- Closes the back of a servo motor and carries its rear bearing, holding brake and resolver case. Stations in mm, rearward from the joint with the motor tube; angles from X toward Y.
- Tube: bore 90, 6 deep; body 99 round, flats 96 apart; four M5 screws on a 100 circle at 60, 120, 240, 300°, heads seated at 5; 2 mm dowel at radius 47.2, 0°.
- Bearing 35 × 11 from 27; it must slide, with a 1.7 wave washer behind.
- Brake: 78 across, rear face at 24, three M4 × 30 on a 69 circle at 5, 125, 245°, tightened from outside.
- Resolver case: face at 50, spigot 41 × 5.5, three M4 on a 62 circle at 80, 200, 335°; wave washer 34.6 across at 43.
- Power lead: M12 × 1.5 gland at radius 34, 275°. Earth: M4 at radius 31, 42°.
- Loads: 260 N on the bearing, 7.6 N m from the brake.
- 3,000 yearly.

Bearing, brake and resolver all hang on this part, so it is one A356 casting from a gravity die. The open side is turned first and the resolver's recess is bored true to the spigot.

The bearing sits in a boss that rises from the rear wall into the hollow. Its 35 seat is 12.7 deep, the ring's 11 plus the washer's 1.7, and ends on a lip with a 29 bore.

Three pillars carry the brake at 24. A 2 mm step in each centres its 78 rim, and the holes run through to counterbores 4.5 deep at the back. An M4 × 30 screw then reaches 8.5 mm into the brake.

The tie screws sit in pockets 9.5 wide that leave lugs 5 thick, so their heads stay inside the body's outline. A pad 1 mm high gives the resolver case a turned face. Screw bosses grow out of the side wall and taper by 2° with the rest of the core.

The model, in CadQuery:

```python
"""Rear housing."""

import math
import cadquery as cq

LEAD = 0.5  # lead-in chamfer of bores, spigots and seats
DRAFT = 1  # degrees, outside of the castings
CORE_DRAFT = 2  # degrees, inside of the castings
CAST_R = 1.5  # inside corners of the castings
SPIGOT_PLAY = 0.04
POINT = 140  # degrees, point of the drills
PITCH = {3: 0.5, 4: 0.7, 5: 0.8, 12: 1.5}  # ISO coarse threads, and the gland's fine one
CLEAR = {3: 3.4, 4: 4.5, 5: 5.5, 8: 9}  # ISO 273 clearance holes
BODY_D = 99
FLAT_H = 96  # over the two flats
FLAT_W = 60
RIB_R = 4
RIB_BLEND = 2
TIE_PCD = 100
TIE_ANGLES = (60, 120, 240, 300)
TIE_M = 5
DOWEL_L = 8
DOWEL_AT = 47.2
DOWEL_PLACE, DOWEL_HOLE_L = (DOWEL_AT, 0), DOWEL_L / 2 + 1
DOWEL_CLEAR_D = 2.2  # in the castings, which the spigots centre
SPIGOT_L = 5  # enters before the dowel does
HOUSING_BORE = 90
REAR_L, REAR_EDGE_R = 49, 3
LUG_T, POCKET_W = 5, 9.5
TIE_SPOT_D, TIE_SPOT = 9, 0.4
PAD_D, PAD_H = 80, 1
REAR_ROOM_D, REAR_FLOOR = 84, 43
REAR_BEARING = (15, 21.4, 35, 11)  # 6202
REAR_BOSS_D, REAR_BOSS_TOP, REAR_LIP_D, REAR_LEAD = 43, 27, 29, 1
WAVE_H = 1.7
PILLAR_W, BRAKE_SEAT, BRAKE_STEP = 11, 24, 2  # three pillars carry the brake
BRAKE_SINK_D, BRAKE_SINK = 8, 4.5  # the brake's screws go in from outside
CASE_BOSS_TOP = 35
EARTH_ANGLE, EARTH_AT, EARTH_SEAT, EARTH_SPOT_D = 42, 31, 31, 12
EARTH_M = 4
EARTH_SPOT_H = 1
EXIT_ANGLE, EXIT_AT = 275, 34  # the power lead's way out
GLAND_M = 12
GLAND_TAPPED = 8.5
GLAND_SPOT_D = 17
GLAND_SEAT = REAR_L - 0.5
TAPPED = 9.5  # depth of the M4 threads
CASE_PCD = 62
CASE_M = 4
CASE_ANGLES = (80, 200, 335)  # the third ear stands unevenly, so that the case fits one way only
CASE_SPIGOT_D = 41
CASE_RECESS = 6
WAVE_SEAT_D, WAVE_SEAT = 35, CASE_RECESS + 1  # centres the resolver's wave washer
BRAKE_D = 78
BRAKE_PCD = 69
BRAKE_M = 4
PILLAR_ANGLES = tuple((EXIT_ANGLE - 30 + 120 * k) % 360 for k in range(3))


def tan(degrees):
    return math.tan(math.radians(degrees))


def polar(radius, angle):
    return radius * math.cos(math.radians(angle)), radius * math.sin(math.radians(angle))


def circle_of(pcd, angles):
    return [polar(pcd / 2, a) for a in angles]


def turned(*profile):
    """A solid of revolution from (diameter, z) points."""
    return cq.Workplane("XZ").polyline([(d / 2, z) for d, z in profile]).close().revolve(360, (0, 0, 0), (0, 1, 0))


def drill_depth(m, tapped):
    return round(tapped + 3 * PITCH[m], 1)


def drilled(d, depth):
    """A blind hole with its point, from z = 0 downward."""
    return turned((0, 0), (d, 0), (d, -depth), (0, -depth - d / 2 / tan(POINT / 2)))


def tapped(m, depth):
    """A blind thread over its drilled hole, from z = 0 downward."""
    core, deep = m - PITCH[m], drill_depth(m, depth)
    return turned((0, 0), (m, 0), (m, -depth), (core, -depth), (core, -deep), (0, -deep - core / 2 / tan(POINT / 2)))


def body_section():
    """A cylinder with two raised flats, whose edges are the ribs for the tie screws."""
    r, x, y = BODY_D / 2, FLAT_W / 2, FLAT_H / 2
    blend_y = math.sqrt((r + RIB_BLEND) ** 2 - (x + RIB_BLEND) ** 2)  # centre of the blend at the rib's root
    root_x, root_y = (x + RIB_BLEND) * r / (r + RIB_BLEND), blend_y * r / (r + RIB_BLEND)
    return (
        cq.Workplane("XY")
        .moveTo(root_x, -root_y)
        .threePointArc((r, 0), (root_x, root_y))
        .tangentArcPoint((x, blend_y), relative=False)
        .lineTo(x, y - RIB_R)
        .tangentArcPoint((x - RIB_R, y), relative=False)
        .lineTo(-x + RIB_R, y)
        .tangentArcPoint((-x, y - RIB_R), relative=False)
        .lineTo(-x, blend_y)
        .tangentArcPoint((-root_x, root_y), relative=False)
        .threePointArc((-r, 0), (-root_x, -root_y))
        .tangentArcPoint((-x, -blend_y), relative=False)
        .lineTo(-x, -y + RIB_R)
        .tangentArcPoint((-x + RIB_R, -y), relative=False)
        .lineTo(x - RIB_R, -y)
        .tangentArcPoint((x, -y + RIB_R), relative=False)
        .lineTo(x, -blend_y)
        .tangentArcPoint((root_x, -root_y), relative=False)
        .close()
    )


def spigot(face, way):
    """The centring ring that stands on a joint face, from its root to its end."""
    d, end = HOUSING_BORE - SPIGOT_PLAY, face + way * SPIGOT_L
    return [(d, face), (d, end - way * LEAD), (d - 2 * LEAD, end)]


def rear_skin():
    """The rear housing's outside as cast, with the four screw pockets."""
    skin = body_section().extrude(REAR_L, taper=DRAFT).faces(">Z").edges().fillet(REAR_EDGE_R)
    depth = REAR_L - LUG_T - TIE_SPOT
    side = 3 * POCKET_W
    shift = (side - POCKET_W) / 2
    mouth = side + 2 * depth * tan(DRAFT)
    pocket = cq.Sketch().rect(mouth, mouth).vertices().fillet(POCKET_W / 2 + depth * tan(DRAFT))
    pockets = (
        cq.Workplane("XY", origin=(0, 0, REAR_L))
        .pushPoints([(x + math.copysign(shift, x), y + math.copysign(shift, y)) for x, y in circle_of(TIE_PCD, TIE_ANGLES)])
        .placeSketch(pocket)
        .extrude(-depth, taper=DRAFT)
    )
    return skin.cut(pockets)


def rear_room():
    """The cored hollow for the brake, round the bearing boss, the three pillars and the screw bosses."""
    foot = REAR_ROOM_D - 2 * (REAR_FLOOR + SPIGOT_L) * tan(CORE_DRAFT)
    boss_foot = REAR_BOSS_D + 2 * (REAR_FLOOR - REAR_BOSS_TOP) * tan(CORE_DRAFT)
    mouth, top = -SPIGOT_L, REAR_BOSS_TOP
    posts = (
        [(a, BRAKE_PCD / 2, BRAKE_SEAT - BRAKE_STEP) for a in PILLAR_ANGLES]
        + [(a, CASE_PCD / 2, CASE_BOSS_TOP) for a in CASE_ANGLES]
        + [(EARTH_ANGLE, EARTH_AT, EARTH_SEAT - EARTH_SPOT_H)]
    )
    half = (
        cq.Sketch()
        .polygon([(0, mouth), (REAR_ROOM_D / 2, mouth), (foot / 2, REAR_FLOOR), (boss_foot / 2, REAR_FLOOR), (REAR_BOSS_D / 2, top), (0, top), (0, mouth)])
        .vertices(">Y")
        .fillet(CAST_R)
    )
    room = cq.Workplane("XZ").placeSketch(half).revolve(360, (0, 0, 0), (0, 1, 0))
    for angle, radius, height in posts:  # each stands out from the wall
        width = PILLAR_W + 2 * (REAR_FLOOR - height) * tan(CORE_DRAFT)
        post = (
            cq.Workplane("XY", origin=(0, 0, REAR_FLOOR))
            .pushPoints([polar(radius + PILLAR_W / 2, angle)])
            .slot2D(PILLAR_W + width, width, angle)
            .extrude(height - REAR_FLOOR, taper=CORE_DRAFT)
        )
        room = room.cut(post)
    return room


def rear_bearing_bore():
    seat, lip = REAR_BEARING[2], REAR_BOSS_TOP + REAR_BEARING[3] + WAVE_H
    return [(seat + 2 * REAR_LEAD, REAR_BOSS_TOP), (seat, REAR_BOSS_TOP + REAR_LEAD), (seat, lip), (REAR_LIP_D, lip)]


def brake_step():
    """Steps in the pillars centre the brake."""
    top = BRAKE_SEAT - BRAKE_STEP
    return [(BRAKE_D + 4 * LEAD, top - LEAD), (BRAKE_D, top + LEAD), (BRAKE_D, BRAKE_SEAT)]


def case_recess():
    face = REAR_L + PAD_H
    return [(CASE_SPIGOT_D + 2 * LEAD, face), (CASE_SPIGOT_D, face - LEAD), (CASE_SPIGOT_D, face - CASE_RECESS), (WAVE_SEAT_D, face - CASE_RECESS), (WAVE_SEAT_D, face - WAVE_SEAT), (REAR_LIP_D, face - WAVE_SEAT)]


face, way_out = REAR_L + PAD_H, polar(EXIT_AT, EXIT_ANGLE)
housing = (
    rear_skin()
    .union(turned((0, 0), *spigot(0, -1), (0, -SPIGOT_L)))
    .union(turned((0, REAR_L), (PAD_D + 2 * PAD_H, REAR_L), (PAD_D, face), (0, face)))  # pad for the resolver case
    .cut(rear_room())
    .cut(turned((0, REAR_BOSS_TOP), *rear_bearing_bore(), *case_recess()[::-1], (0, face)))
    .cut(turned((0, brake_step()[0][1]), *brake_step(), (0, BRAKE_SEAT)))
)

# the earth screw and the dowel go in from the front
earth = (*polar(EARTH_AT, EARTH_ANGLE), EARTH_SEAT)
housing = (
    housing
    .cut(cq.Workplane("XY", origin=earth).circle(EARTH_SPOT_D / 2).extrude(-EARTH_SPOT_H))
    .cut(tapped(EARTH_M, TAPPED).rotate((0, 0, 0), (1, 0, 0), 180).translate(earth))
    .cut(drilled(DOWEL_CLEAR_D, DOWEL_HOLE_L).rotate((0, 0, 0), (1, 0, 0), 180).translate((*DOWEL_PLACE, 0)))
)

# tie screws, and the brake's screws
housing = (
    housing
    .copyWorkplane(cq.Workplane("XY", origin=(0, 0, LUG_T + TIE_SPOT)))
    .pushPoints(circle_of(TIE_PCD, TIE_ANGLES))
    .cboreHole(CLEAR[TIE_M], TIE_SPOT_D, TIE_SPOT, LUG_T + TIE_SPOT)
    .copyWorkplane(cq.Workplane("XY", origin=(0, 0, face)))
    .pushPoints(circle_of(BRAKE_PCD, PILLAR_ANGLES))
    .cboreHole(CLEAR[BRAKE_M], BRAKE_SINK_D, BRAKE_SINK, face - BRAKE_SEAT)
)

for x, y in circle_of(CASE_PCD, CASE_ANGLES):
    housing = housing.cut(tapped(CASE_M, TAPPED).translate((x, y, face)))

gland = (*way_out, GLAND_SEAT)
housing = (
    housing
    .cut(cq.Workplane("XY", origin=gland).circle(GLAND_SPOT_D / 2).extrude(face - GLAND_SEAT))
    .cut(tapped(GLAND_M, GLAND_TAPPED).translate(gland))
)

result = housing
```
